A trailer bracket slides over a flat tongue and is locked by a linch pin. The pin needs a second hold below the bracket's lip, so that it isn't bent.

- Datum: the axis of the upright steel tube, 52 mm across, that carries the tongue.
- Pin: 8 mm, upright, 56 mm behind the datum; the tongue's hole is 9 mm.
- The lip needs a clear 10 mm under the tongue.
- The tongue is 5 mm thick, and the pin's spring ring closes about 40 mm below its top face.
- Pull: at most 1.77 kN, forward or backward, if this part takes it all.
- Outdoors; users drop the pin in without looking closely.
- 2,000 a year.

The pull lies in the plane of a level plate, so a flat tongue welded to the tube is enough. It is S355, 5 mm thick. The full 1,770 N bears on the pin at 1,770 / (8 x 5) = 44 MPa.

The eye has 13 mm radius round a 9 mm hole, which leaves 8.5 mm of steel all round. The 1 mm of play lets the pin find its second hole easily.

Toward the tube the plate widens to 48 mm and is cut to the tube's curve. It wraps 135° of the tube, which gives a long weld and keeps the lug square to it. Corners of 6 mm radius join the eye to the wide part.

With its top 10 mm under the tongue, its underside lies 20 mm below the tongue's top, well clear of the ring. It is laser cut in one pass and coated with the welded head.

The part in CadQuery (millimetres):

```python
"""Pin lug."""

from math import sqrt
import cadquery as cq

HEAD_D = 52
TOP_T = 5
TOP_BACK = 40
LUG_HALF = 24
EYE_Y = 56
EYE_R = 13
EYE_HOLE = 9
LUG_BEAD = 4
SIDES = (-1, 1)


def eye():
    """The tongue that takes the linch pin."""
    return (
        cq.Workplane("XY")
        .moveTo(-EYE_R, 1 - TOP_BACK)
        .lineTo(-EYE_R, -EYE_Y)
        .threePointArc((0, -EYE_Y - EYE_R), (EYE_R, -EYE_Y))
        .lineTo(EYE_R, 1 - TOP_BACK)
        .close()
        .extrude(TOP_T)
    )


def round_corners(body, half):
    corners = body.edges("|Z").filter(lambda e: abs(e.Center().y + TOP_BACK) < 0.01).vals()
    return (
        [e for e in corners if abs(e.Center().x) < half - 1],
        [e for e in corners if abs(e.Center().x) > half - 1],
    )


toe = -sqrt((HEAD_D / 2) ** 2 - LUG_HALF ** 2)  # where its sides meet the tube
beads = (
    cq.Workplane("XY")
    .pushPoints([(way * LUG_HALF, toe - LUG_BEAD / 4) for way in SIDES])
    .circle(LUG_BEAD / 2)  # the ends of its weld are cut with it
    .extrude(TOP_T)
)
lug = (
    cq.Workplane("XY")
    .center(0, (toe - TOP_BACK) / 2)
    .rect(2 * LUG_HALF, toe + TOP_BACK)
    .extrude(TOP_T)
    .union(beads)
    .cut(cq.Workplane("XY").circle(HEAD_D / 2 + 0.05).extrude(TOP_T))
    .union(eye())
)
lug = lug.newObject(round_corners(lug, LUG_HALF)[0]).fillet(6)
lug = lug.newObject(round_corners(lug, LUG_HALF)[1]).fillet(1.5)
lug = lug.cut(cq.Workplane("XY").center(0, -EYE_Y).circle(EYE_HOLE / 2).extrude(TOP_T))

result = lug
```
